The far end of a welded tube rests on a gas cone, and this block holds the cone at the right height. Measure from the middle of the block's underside, with y up and z along the tube.

The cone sits in a plastic bush, 19 mm in outside diameter, centred at y = 27. Of the bush, 5.5 mm lies inside the block, behind a 21 mm flange that bears on the front face. The block must grip bush and cone together, and both must come out for replacement. A gas fitting, 10.4 mm across its corners, follows behind the bush on the same axis.

Below is a flat seat, 52 x 18 mm. Two M4 thumb screws with 9 mm washers hold the block to it at x = ±19, over a 0.5 mm shim that brings the cone to the height of the spindle, which turns the tube. The tube may rest up to 10 N on the cone. Ten a year, near welding heat.

The block is a clamp on a foot. I mill it from 6061, as an upside-down T 14 mm thick, and tumble off the edges.

A 19 mm bore runs right through at y = 27, so the gas fitting has room in it behind the bush. The column is 23 mm wide, which leaves 2 mm of wall at each side of the bore. These thin walls flex, and a 1 mm slit from the bore to the top lets them close.

One M3 screw crosses the slit at y = 40.5 and clears the bore by 2.3 mm. Its head sinks 3.5 mm into one side, and the other half of the column carries the thread, so no nut is needed. Slackening it frees bush and cone.

The foot is 47 mm long and 7 mm thick, with 4.5 mm holes at x = ±19. The washers lie clear of the 1.6 mm fillets at the column's root.

The model, in FreeCAD:

```python
"""Tailstock block."""

import FreeCAD as App
import Part
from FreeCAD import Vector

M2, M3, M4, M5 = (2, 0.4, 1.6), (3, 0.5, 2.5), (4, 0.7, 3.3), (5, 0.8, 4.2)
UNC = (6.35, 1.27, 5.1)  # 1/4-20
CLEAR = {M2: 2.4, M3: 3.4, M4: 4.5, M5: 5.5, UNC: 6.8}
RAIL = 25.4
BAR_T = 6.35
AXIS_Z = 63.5
RISER_T = 4.25
BLOCK_SHIM_T = 0.5  # changed for a thicker or thinner one to bring the cone to the spindle's height
BLOCK_L, BLOCK_T, BLOCK_FOOT, BLOCK_W, BLOCK_H, BLOCK_ROOT = 47, 14, 7, 23, 45, 1.6
BLOCK_BORE, BLOCK_SLIT, BLOCK_BOLTS, BLOCK_SCREW_Z = 19, 1, 19, 40.5
BLOCK_SINK_D, BLOCK_SINK = 7, 3.5
BLOCK_Z = RISER_T + BLOCK_SHIM_T
BLOCK_AXIS = AXIS_Z - RAIL - BAR_T - BLOCK_Z

BLOCK_HOLES = [(-BLOCK_BOLTS, 0), (BLOCK_BOLTS, 0)]


def block_outline():
    half = [
        (BLOCK_L / 2, 0),
        (BLOCK_L / 2, BLOCK_FOOT),
        (BLOCK_W / 2, BLOCK_FOOT),
        (BLOCK_W / 2, BLOCK_H),
    ]
    points = half + [(-x, y) for x, y in reversed(half)]
    points = [Vector(x, y, -BLOCK_T / 2) for x, y in points]
    return Part.Face(Part.makePolygon(points + points[:1]))


block = block_outline().extrude(Vector(0, 0, BLOCK_T))
roots = [
    e for e in block.Edges
    if abs(e.CenterOfMass.y - BLOCK_FOOT) < 0.1 and abs(abs(e.CenterOfMass.x) - BLOCK_W / 2) < 0.1
]
block = block.makeFillet(BLOCK_ROOT, roots)

block = block.cut(Part.makeCylinder(BLOCK_BORE / 2, BLOCK_T + 2, Vector(0, BLOCK_AXIS, -BLOCK_T / 2 - 1)))
block = block.cut(Part.makeBox(BLOCK_SLIT, BLOCK_H, BLOCK_T + 2, Vector(-BLOCK_SLIT / 2, BLOCK_AXIS, -BLOCK_T / 2 - 1)))

screw, along = Vector(-BLOCK_W / 2, BLOCK_SCREW_Z, 0), Vector(1, 0, 0)
block = block.cut(Part.makeCylinder(CLEAR[M3] / 2, BLOCK_W / 2, screw, along))
block = block.cut(Part.makeCylinder(BLOCK_SINK_D / 2, BLOCK_SINK, screw, along))
block = block.cut(Part.makeCylinder(M3[0] / 2, BLOCK_W / 2 + 1, Vector(0, BLOCK_SCREW_Z, 0), along))

for x, z in BLOCK_HOLES:
    block = block.cut(Part.makeCylinder(CLEAR[M4] / 2, BLOCK_FOOT + 2, Vector(x, -1, z), Vector(0, 1, 0)))

result = block
Part.show(result)
```
